- Two of these, side by side, form the upper half of a toggle that holds circuit breaker contacts closed.
- Upper end: a 6 mm pin with shoulders and 4.5 mm ends, on which both links must stay for life.
- Lower end: turns on a loose 8 mm knee pin, 29 mm from the upper pin.
- Load: 550 N of compression in each link while closed, and a snap at every closing.
- Closed position: one long edge rests on a 5 mm stop pin, whose centre lies 17 mm along from the upper pin and 9.5 mm beside the line of the two pins; about 90 N for each link.
- Sideways room: from 1.5 to 3.9 mm off the mechanism's middle plane, between a cradle and the lower links.
- Greased, 8,000 cycles.
- 12,000 a year.

I start from the stop pin. Its surface lies 9.5 - 2.5 = 7 mm from the centreline, so the link is 14 mm wide and its straight edge is the stop face.

In 2.4 mm of room a 2 mm strap leaves 0.2 mm on each side. Strength is no problem: 550 N on the 8 mm pin is 550 / (8 x 2) = 34 MPa, and 61 MPa on the 4.5 mm end. Wear at the knee and dents from the stop matter more. The link is therefore blanked from case-hardening steel and hardened all over.

The knee hole is 8.1 mm, so it turns freely. The upper hole is 4.5 mm, tight on the pin's end, which is riveted over. Both ends are rounded to 6.9 mm and swing past their neighbours without corners.

The part in FreeCAD (millimetres):

```python
"""Upper link."""

import FreeCAD as App
import Part
from FreeCAD import Vector

LINK_T = 2
PIN_HOLE = 8.1
LINK_PIN_END = 4.5
UPPER_LINK = 29
LINK_HALF = 7
LINK_RADIUS = 6.9

length = UPPER_LINK

strap = Part.makeBox(LINK_HALF + length + 8, 2 * LINK_HALF, LINK_T, Vector(-LINK_HALF, -LINK_HALF, 0))
corners = [e for e in strap.Edges if e.BoundBox.ZLength > LINK_T / 2]
strap = strap.makeFillet(LINK_RADIUS, corners)

# Through holes along z
for x, d in [(0, LINK_PIN_END), (length, PIN_HOLE)]:
    strap = strap.cut(Part.makeCylinder(d / 2, LINK_T + 2, Vector(x, 0, -1)))

result = strap
Part.show(result)
```
